A painting robot's waist works through ±165° and must meet its end stop within 3° beyond, where this piece, turning with the reducer's casing, strikes a fixed pin with up to 22 kN. On the casing's flange, which is the datum, sixteen M8 lie on Ø175 and dowel holes may be added; a shoulder of Ø160 rises 16 mm inside them, a fixed wall stands at 106 mm radius, and the pin, Ø26 over its sleeve, stands at 92 mm radius opposite the mid position, its end 18 mm off the flange. It works in a greasy closed room, and 200 are needed each year.

The blow needs a strong piece in little room, so it is milled from 42CrMo4 and blackened.

The foot is a ring segment from 80.5 to 103 mm radius, 82° long. It is 16 mm thick and so passes 2 mm over the pin. A nose in its middle reaches 32 mm from the flange and meets the pin over 14 mm.

The nose is 15 mm wide. Half of it plus half the sleeve is 20.5 mm, and at 92 mm radius that is 13°, so contact comes at 167°. At its root, 22 kN on a 9 mm lever gives 198 N m over 844 mm³, or 235 MPa.

Four flange screws only hold the foot down, in pockets that leave 5 mm under their heads. Two Ø8 dowels take the blow, about 12 kN each. Their holes guide the reamer into the flange.

CAD program (build123d, mm):

```python
"""Waist lug."""

import math
from collections import namedtuple
from build123d import *

CLEAR = {3: 3.4, 4: 4.5, 5: 5.5, 6: 6.6, 8: 9, 10: 11, 12: 13.5, 16: 18}
SINK = {3: 6.5, 4: 8, 5: 10, 6: 11, 8: 14.5, 10: 17.5, 16: 33}  # counterbores
UP = (Align.CENTER, Align.CENTER, Align.MIN)
Cycloid = namedtuple("Cycloid", "od pilot pcd count screw flange below top out carrier out_pcd out_count out_screw dowel sleeve seal lug_pcd")
LARGE = Cycloid(190, 160, 175, 16, 8, 18, 30, 34, 44, 130, 92, 12, 10, 8, 35, 52, 146)
SMALL = Cycloid(133, 113, 123, 12, 5, 14, 24, 29, 38, 94, 60, 9, 8, 6, 30, 47, 98)
Lug = namedtuple("Lug", "rv at half inner reach height screws seat pocket dowel dowel_at")
LUGS = {
    "J1": Lug(LARGE, 270 - 180 / LARGE.count, 41, 80.5, 103, 32, 4, 5, 16, (8, 32), 360 / LARGE.count),
    "J2": Lug(LARGE, 270, 31, 67, 96, 38, 3, 30, SINK[8], (8, 32), 180 / LARGE.count),
    "J3": Lug(SMALL, 90, 49, 57, 67, 23, 3, 15, 16, (5, 20), 42),
}
WAIST_LUG_FOOT, WAIST_LUG_NOSE = 16, 15  # the foot passes over the stop, and the nose meets it at 167 degrees
Holes = namedtuple("Holes", "plane spots d depth kind pitch edge", defaults=[0, 0])  # the plane's z points out of the work
DRILL_POINT = 0.3  # its length, as a share of the diameter


def flipped(plane):
    return Plane(plane.origin, x_dir=plane.x_dir, z_dir=-plane.z_dir)


def polar(r, angle):
    return r * math.cos(math.radians(angle)), r * math.sin(math.radians(angle))


def ring(pcd, count, start=0.0):
    return [polar(pcd / 2, start + 360 * k / count) for k in range(count)]


def clear(plane, spots, d, depth):
    return Holes(plane, spots, CLEAR[d], depth, "through")


def reamed(plane, spots, d, depth, through=False, jig=False):
    """In a jig the reamer goes as deep as the drill."""
    return Holes(plane, spots, d, depth, "ream through" if through else "ream jig" if jig else "ream")


def pilot(holes):
    """Diameter and depth of the drilling that comes before a tap or reamer."""
    if holes.kind.startswith("tap"):
        return round((holes.d - holes.pitch) * 20) / 20, holes.depth + 2.5 * holes.pitch
    return holes.d - 0.2, holes.depth + (holes.kind != "ream jig")


def drill(*patterns):
    """Cuts hole patterns in the part that is being built."""
    tools = []
    for h in patterns:
        tool = Solid.make_cylinder(h.d / 2, h.depth, Plane.XY.offset(-h.depth))
        if h.kind in ("tap", "ream"):
            d, depth = pilot(h)
            tool = tool + Solid.make_cylinder(d / 2, depth, Plane.XY.offset(-depth))
        if h.kind == "pointed":
            tool = tool + Solid.make_cone(h.d / 2, 0, DRILL_POINT * h.d, flipped(Plane.XY.offset(-h.depth)))
        if h.edge:
            tool = tool + Solid.make_cone(h.d / 2 + h.edge, h.d / 2, h.edge, flipped(Plane.XY))
        tools += [tool.moved(h.plane.location * Pos(*spot)) for spot in h.spots]
    add(tools, mode=Mode.SUBTRACT)


def sector(radii, first, last, corner, first_corner=None):
    """A piece of a ring between two angles, with rounded corners."""
    with BuildSketch() as sketch:
        with BuildLine():
            for r in radii:
                ThreePointArc(polar(r, first), polar(r, (first + last) / 2), polar(r, last))
            for angle in (first, last):
                Line(*(polar(r, angle) for r in radii))
        make_face()
        for angle, size in ((first, first_corner or corner), (last, corner)):
            fillet([sketch.vertices().sort_by_distance((*polar(r, angle), 0))[0] for r in radii], size)
    return sketch.sketch


def lug_radii(joint, spare=0.0):
    return LUGS[joint].inner - spare, LUGS[joint].reach + spare


def lug_spots(joint, others=False):
    """The flange screws that hold the lug, or the others; the lug's middle lies on x."""
    lug = LUGS[joint]
    spots = ring(lug.rv.pcd, lug.rv.count, (1 - lug.screws) * 180 / lug.rv.count)
    return spots[lug.screws :] if others else spots[: lug.screws]


def lug_outline(joint):
    return sector(lug_radii(joint), -LUGS[joint].half, LUGS[joint].half, 1)


def lug_dowels(joint, turn=0.0):
    lug = LUGS[joint]
    return [polar(lug.rv.pcd / 2, turn + side * lug.dowel_at) for side in (-1, 1)]


def lug_holes(joint):
    lug, top = LUGS[joint], Plane.XY.offset(LUGS[joint].height)
    return [
        clear(Plane.XY.offset(lug.seat), lug_spots(joint), lug.rv.screw, lug.seat), Holes(top, lug_spots(joint), lug.pocket, lug.height - lug.seat, "flat" if lug.pocket in SINK.values() else "mill"),
        reamed(top, lug_dowels(joint), lug.dowel[0], lug.height, through=True),
    ]


def lug_relief(rv):
    """Diameter and height of the casing's room, under a lug that reaches in over it."""
    return rv.pilot + 1, rv.top + 1 - rv.flange


def make_lug(joint):
    """Origin on the reducer's axis, on its flange."""
    d, height = lug_relief(LUGS[joint].rv)
    with BuildPart() as lug:
        with BuildSketch():
            add(lug_outline(joint))
        extrude(amount=LUGS[joint].height)
        Cylinder(d / 2, height, align=UP, mode=Mode.SUBTRACT)
        drill(*lug_holes(joint))
    return lug.part


with BuildPart() as lug:
    add(make_lug("J1"))
    for side, align in ((1, Align.MIN), (-1, Align.MAX)):
        with Locations((0, side * WAIST_LUG_NOSE / 2, WAIST_LUG_FOOT)):
            Box(LUGS["J1"].reach + 1, LARGE.od, LUGS["J1"].height, align=(Align.MIN, align, Align.MIN), mode=Mode.SUBTRACT)

result = lug.part
```
